- Needed: 100,000 a year, two side by side on each patch panel at 109 mm pitch.
- Job: frames six RJ45 jacks and anchors the circuit board and rear cover behind the panel's steel plate.
- Datum: middle of the bezel's back, on the plate's front face; x along the row, y up.
- Jacks: six noses, 15.3 wide and 15.8 high, at 15.5 pitch about the datum; their faces stand 2 mm in front of the plate.
- Plate: 1.5 thick; window 94 x 16.3; round-ended notches 6.3 wide, centred at x ±49.7, y 0; holes of 2.1 at x 0, y ±11.4.
- Board: front face 14.5 behind the datum. ST2.9 thread-forming screws come through it at x ±49.7, y 0 and reach 10.4 further forward.
- Load: a plug's push pulls up to 18 N rearwards on one screw.
- With the panel centred, rack screw heads come as near as 56.5 mm to the datum in x.
- Indoors to 60 °C, UL 94 V-0.

ABS V0, injection moulded, suits a visible frame that carries only 18 N a screw. The frame is 108.7 x 26.4 mm and 2 mm thick, flush with the jack faces. Its window of 93.3 x 16.1 leaves the row 0.25 at each end and 0.15 above and below. A bevel runs round the front down to a 0.5 mm land, and the gate sits in the lower one.

Two posts, 6 mm across at the root, pass through the notches and stop against the board. Their 2.4 mm pilot holes are cored to the full length, which keeps the walls thin, and open in a 1 mm lead-in for the screw. At the post's end 18 N gives about 1 MPa.

The posts hold only the ends of the long rails. A 1.85 mm stud in the middle of each rail therefore goes through the plate and is heat-staked to a 2.6 mm head.

The model, in OpenSCAD:

```openscad
// Bezel. Its back lies on the plate at z = 0; two posts reach through the plate to the board.

$fn = 96;
eps = 0.01;

// between small mouldings, and between a row of them and its window
PLAY = 0.1;
ROOM = 0.5;
DRAFT = 0.5;
SHEET = 1.5;
STUD_Y = 11.4;
MODULE_L = 108.7;
PORTS = 6;
PORT_PITCH = 15.5;
BEZEL_H = 26.4;
BEZEL_T = 2;
BEVEL = 2.6;
BEVEL_LAND = 0.5;
POST_X = 49.7;
POST_D = 6;
PILOT_D = 2.4;
PILOT_LEAD = 1;
SCREW_D = 2.9;
JACK_W = 15.3;
JACK_H = 15.8;
JACK_L = 16.5;
PEG_D = 1.85;
PEG_LEAD = 0.4;
STAKE_D = 2.6;
STAKE_H = 1.4;
BOARD_FRONT = JACK_L - BEZEL_T;
PORT_XS = [for (i = [0 : PORTS - 1]) (i - (PORTS - 1) / 2) * PORT_PITCH];
STUD_XYS = [[0, -STUD_Y], [0, STUD_Y]];

staked = true;

// A stud that passes down through so thick a piece and is heat-staked; as moulded, its end has the head's volume.
module stud(grip, staked) {
    end_d = staked ? STAKE_D : PEG_D;
    end_h = STAKE_H * pow(STAKE_D / end_d, 2);

    translate([0, 0, -grip - eps])
        cylinder(d = PEG_D, h = grip + 2 * eps);
    translate([0, 0, -grip - end_h])
        rotate_extrude()
            polygon([
                [0, 0],
                [end_d / 2 - PEG_LEAD, 0],
                [end_d / 2, PEG_LEAD],
                [end_d / 2, end_h],
                [0, end_h]
            ]);
}

module bevel() {
    hull() {
        linear_extrude(BEVEL_LAND)
            square([MODULE_L, BEZEL_H], center = true);
        linear_extrude(BEZEL_T)
            square([MODULE_L - 2 * BEVEL, BEZEL_H - 2 * BEVEL], center = true);
    }
}

module window() {
    translate([0, 0, -eps])
        linear_extrude(BEZEL_T + 2 * eps)
            square([2 * PORT_XS[PORTS - 1] + JACK_W + ROOM, JACK_H + 3 * PLAY], center = true);
}

module post_ends() {
    for (x = [-POST_X, POST_X])
        translate([x, 0, -BOARD_FRONT])
            children();
}

module posts() {
    post_ends()
        cylinder(r1 = POST_D / 2 - BOARD_FRONT * tan(DRAFT), r2 = POST_D / 2, h = BOARD_FRONT + eps);
}

module pilots() {
    post_ends()
        cylinder(r1 = PILOT_D / 2, r2 = PILOT_D / 2 - BOARD_FRONT * tan(DRAFT), h = BOARD_FRONT);
}

module leads() {
    post_ends()
        translate([0, 0, -eps])
            cylinder(d = SCREW_D + PLAY, h = PILOT_LEAD + eps);
}

module bezel() {
    difference() {
        union() {
            difference() {
                bevel();
                window();
            }
            posts();
        }
        pilots();
        leads();
    }
    for (xy = STUD_XYS) // they hold the middle of each rail to the plate
        translate(xy)
            stud(SHEET, staked);
}

bezel();
```
